Where a rover's arm ends at the elbow, a toothed belt runs round a pulley in the open gap between two plates. Fingers and grit must be kept out of that gap. The plates are 50 mm apart and rounded to 47 mm radius about the elbow axis. The arm tube between them is 90 mm wide and 50 mm thick, and ends 50 mm short of the axis; the belt is about 35 mm across at the pulley. On one narrow side of the tube a cable clip begins 101 mm from the axis. Expect nothing worse than a knock by hand, but the part must come off when the belt is checked. The team needs one a year.

The gap is open round the end and along both narrow sides, so the guard is one U-shaped band that slides on from the end of the arm. I print it in nylon powder: it carries no load, only one is needed, and the band can flex over the tube.

Its outside follows the plates at 47 mm radius and the inside is 45 mm, which leaves a 2 mm wall and matches the tube's 90 mm width. The belt has more than 25 mm of room all round. Across the gap the guard is 49.4 mm, 0.3 mm less than the plates' spacing on each side, so it goes in without force.

The legs run back to 81 mm from the axis. They overlap the tube by 31 mm and stop 20 mm before the cable clip. One 4.8 mm hole in each leg, over the tube, takes a tapping screw, so two screws free the guard.

CAD program (build123d, mm):

```python
"""Belt guard. Closes the room between the head plates against fingers and grit; its origin is the elbow."""

from build123d import *

SHEET_CLEAR = 4.8
UPPER_L = 545
UPPER_TUBE = (90, 50)
HEAD_R = 47
UPPER_Y = UPPER_TUBE[1] / 2
GUARD_FROM, GUARD_SCREW = 464, 472
DOWN = (Align.CENTER, Align.CENTER, Align.MAX)


def on(origin, z_dir, x_dir=None):
    """A place at origin whose z points along z_dir."""
    return Location(Plane(origin, x_dir or ((1, 0, 0) if abs(z_dir[0]) < 0.9 else (0, 1, 0)), z_dir))


def bore(d, depth):
    Cylinder(d / 2, depth, align=DOWN, mode=Mode.SUBTRACT)


def round_ended(r, length):
    """A plate's outline: round about the origin, and square at x = length."""
    with BuildSketch() as s:
        with BuildLine():
            way = 1 if length > 0 else -1
            ThreePointArc((0, r), (-way * r, 0), (0, -r))
            Polyline((0, -r), (length, -r), (length, r), (0, r))
        make_face()
    return s.sketch.face()


inside = UPPER_TUBE[0] / 2
with BuildPart() as p:
    extrude(round_ended(HEAD_R, GUARD_FROM - UPPER_L), amount=UPPER_Y - 0.3, both=True)
    extrude(round_ended(inside, GUARD_FROM - UPPER_L), amount=UPPER_Y, both=True, mode=Mode.SUBTRACT)
    with Locations([on((GUARD_SCREW - UPPER_L, side * HEAD_R, 0), (0, side, 0)) for side in (-1, 1)]):
        bore(SHEET_CLEAR, HEAD_R - inside)

result = p.part
```
